Needed: the body that joins reducer, motor and brake of a robot's elbow drive and fits into the arm. z = 0 is the reducer's seat, z positive toward the output.
- Reducer: body 90, reaching to z −27.5; flange held by twelve M4 x 16 on 102, through 9, first at 15°.
- Stator: 85 outside, core from z −39.5 to −52.5, windings 80 outside and 5.5 longer at each end; bonded in.
- End shield: seats at z −61 on an 85 register, with three M3 on 93, first at 0°, that enter 7.
- Arm socket: bore 120, ledge at z −16, inside 114 beyond it. Six M5 x 16 screws through its 6 mm wall at z −8, from 30° in steps of 60°. A 5 mm dowel at z −12, 180°, stands 4.3 into the bore.
- Peak torque 157 N m. Motor heat leaves through this part.
- 120 a year.

Reducer, stator and socket must share one axis, which makes this a turned part. I use thick-walled 6061-T6 tube: it carries heat to the arm and wastes less metal than bar.

The front is a spigot of 119.94, 16 long, so it slides into the 120 bore and stops on the ledge. Behind it the body drops to 100, clear of the 114 inside. From the front a 90.02 bore takes the reducer; from the rear an 85.05 bore takes the stator and leaves a bond gap. A shoulder at z −39.5 sets the stator's depth.

Torque makes 157 / 0.06 = 2,600 N at the spigot, shared by six radial screws and the dowel in a keyway 5.06 wide and 5 deep. The wall over the reducer bore is 15, so the radial M5 holes are blind and 12.8 deep. Drilled deeper, they would bulge the seat. It is left bare, since it lies inside the arm.

The model, in CadQuery:

```python
"""Motor housing 25."""

import math
import cadquery as cq

PLAY = 0.06  # of a spigot in its socket
KEY = 5
KEY_L = 10
KEY_IN = 4
BRAKE_T = 14

barrel, socket, grip = 132, 120, 16
radial_d, radial_length = 5, 16
circle, screw = 102, 4
flange_t, flange_screw = 9, 16
body, depth, face, length = 90, 27.5, 21, 55.5
stator, stack, coil = 85, 13, 5.5
bearing_t = 7
brake_d, brake_screw = 3, 30

input_z = face + 1 - length
stack_z = input_z - 0.5 - coil - stack
shield_z = stack_z - coil - 3
can = 2 * math.ceil(stator / 2) + 14  # outside of the motor housing

PITCH = {3: 0.5, 4: 0.7, 5: 0.8}  # ISO 261
TAP_ROOM = {"blind": 2, "shallow": 1.5}  # pitches that a blind hole is drilled beyond the tap's tip

flange_depth = flange_screw - flange_t + 1
radial_depth = radial_length - (barrel - socket) / 2 + 0.4 + 1.5 * PITCH[radial_d]
brake_depth = brake_screw - BRAKE_T - bearing_t - 1
keyway_depth = KEY_L + 1 - (barrel - socket) / 2

spigot, seat, pilot, shoulder = socket - PLAY, stator + 0.05, body + 0.02, stack_z + stack

# Spigot and can, bored for the reducer and the stator
result = (
    cq.Workplane("XY")
    .circle(spigot / 2)
    .extrude(-grip)
    .faces("<Z")
    .edges()
    .chamfer(1)
    .union(cq.Workplane("XY").circle(can / 2).extrude(shield_z))
    .faces(">Z")
    .workplane(origin=(0, 0, 0))
    .hole(stator - 3)
    .faces(">Z")
    .workplane(origin=(0, 0, 0))
    .hole(pilot, depth + 1)
    .faces("<Z")
    .workplane(origin=(0, 0, 0))
    .hole(seat, shoulder - shield_z)
    .faces(">Z or <Z")
    .edges()
    .chamfer(0.5)
)

# Tapped holes for the flange screws
result = (
    result.faces(">Z")
    .workplane(origin=(0, 0, 0))
    .polarArray(circle / 2, 15, 360, 12)
    .hole(screw, flange_depth)
    .polarArray(circle / 2, 15, 360, 12)
    .hole(screw - PITCH[screw], flange_depth + TAP_ROOM["blind"] * PITCH[screw])
)

# Tapped holes for the brake screws
result = (
    result.faces("<Z")
    .workplane(origin=(0, 0, 0))
    .polarArray((can - 7) / 2, 0, 360, 3)
    .hole(brake_d, brake_depth)
    .polarArray((can - 7) / 2, 0, 360, 3)
    .hole(brake_d - PITCH[brake_d], brake_depth + TAP_ROOM["blind"] * PITCH[brake_d])
)

# Radial tapped holes; in this thinner wall, a deeper drill would bulge the reducer's seat
radial_pilot_depth = radial_depth + TAP_ROOM["shallow"] * PITCH[radial_d]
outside = cq.Workplane("YZ", origin=(spigot / 2 + 1, 0, -grip / 2))
radial_hole = (
    outside.circle(radial_d / 2)
    .extrude(-(radial_depth + 1))
    .union(
        cq.Workplane("YZ", origin=(spigot / 2 + 1, 0, -grip / 2))
        .circle((radial_d - PITCH[radial_d]) / 2)
        .extrude(-(radial_pilot_depth + 1))
    )
)
for k in range(6):
    result = result.cut(radial_hole.rotate((0, 0, 0), (0, 0, 1), 30 + 60 * k))

# Keyway, open at the spigot's leading end
key_run = KEY_IN + 1
keyway = (
    cq.Workplane("YZ", origin=(-socket / 2, 0, -grip + KEY_IN + 0.5 - key_run / 2))
    .slot2D(key_run + KEY + PLAY, KEY + PLAY, 90)
    .extrude(keyway_depth)
)
result = result.cut(keyway)
```
